- Houses the motor of an exoskeleton joint and parts it from the greased reducer.
- Datum: the front mounting face; distances run rearward.
- Front: the reducer's fixed ring, 85 mm in diameter, stands 5 mm proud of the mounting face and centres the case.
- Shaft: an 18 mm hub turns in a seal of 24 mm outside diameter, 3 mm thick. The spinning rotor begins at 9.5 mm.
- Motor stator: 85 mm in diameter, bonded in, its iron from 15 to 23 mm. Windings reach from 9.5 to 28.5 mm, within 80 mm diameter. Torque 0.7 N m, twice that briefly.
- Rear: an end cap seats at 31 mm, with an 85 mm spigot 1.5 mm long.
- Eight M4 bolts pass through on a 92 mm circle.
- The joint's cover has a 112 mm bore, and 4 mm leads must pass beside the case.
- 400 a year.

Reducer ring, seal, stator and end cap must share one axis, which makes this a turned part. Aluminium 6061 carries the stator's heat outward; the case is anodised.

The outside is 100 mm, leaving 6 mm all round for the leads. The bolt holes are 4.5 mm, with 1.2 mm of metal left to the stator bore and 1.75 to the outside. That is enough because the bolts only clamp along the axis.

A floor divides grease from motor. It has to fit between the ring at 5 mm and the rotor at 9.5, so it is 3.3 mm thick, with 0.2 mm free in front and 1 mm behind. It just holds the 3 mm seal.

The stator slides into an 85.06 mm bore, which leaves 0.03 mm all round for adhesive, and rests on a 1.5 mm ledge at 15 mm. The same bore centres the end cap.

CAD program (CadQuery, mm):

```python
"""Motor case. The front mounting face lies at z = 30, and z runs rearward."""

import math
import cadquery as cq

CLEAR = {2.5: 2.9, 3: 3.4, 4: 4.5, 5: 5.5, 6: 6.6, 8: 9, 10: 11}  # ISO 273, medium


def ring(r, count, start=0):
    return [polar(r, start + 360 * k / count) for k in range(count)]


def polar(r, degrees):
    return r * math.cos(math.radians(degrees)), r * math.sin(math.radians(degrees))


DRIVE_R = 50
DRIVE_BOLTS = ring(46, 8, 22.5)
SPLINE_D = 85
SPLINE_Z = 25
SPLINE_W = 10
CASE_Z = 30
FLOOR_TOP = 38.5
CASE_TOP = 61
STATOR_D = 85
STATOR_Z = 45
SEAL_OD = 24

FLOOR_Z = SPLINE_Z + SPLINE_W + 0.2
CASE = [(SPLINE_D / 2 + 0.01, CASE_Z), (DRIVE_R, CASE_Z), (DRIVE_R, CASE_TOP), (STATOR_D / 2 + 0.03, CASE_TOP), (STATOR_D / 2 + 0.03, STATOR_Z),
        (STATOR_D / 2 - 1.5, STATOR_Z), (STATOR_D / 2 - 1.5, FLOOR_TOP), (SEAL_OD / 2, FLOOR_TOP), (SEAL_OD / 2, FLOOR_Z), (SPLINE_D / 2 + 0.01, FLOOR_Z)]

case = cq.Workplane("XZ").polyline(CASE).close().revolve(360, (0, 0, 0), (0, 1, 0))

# Rims of both end faces, then the seal's lead-in
case = case.faces("<Z or >Z").edges().chamfer(0.3)
case = case.edges(cq.selectors.RadiusNthSelector(0)).edges(">Z").chamfer(0.3)

case = (
    case.copyWorkplane(cq.Workplane("XY", origin=(0, 0, CASE_TOP)))
    .pushPoints(DRIVE_BOLTS)
    .hole(CLEAR[4])
)

result = case
```
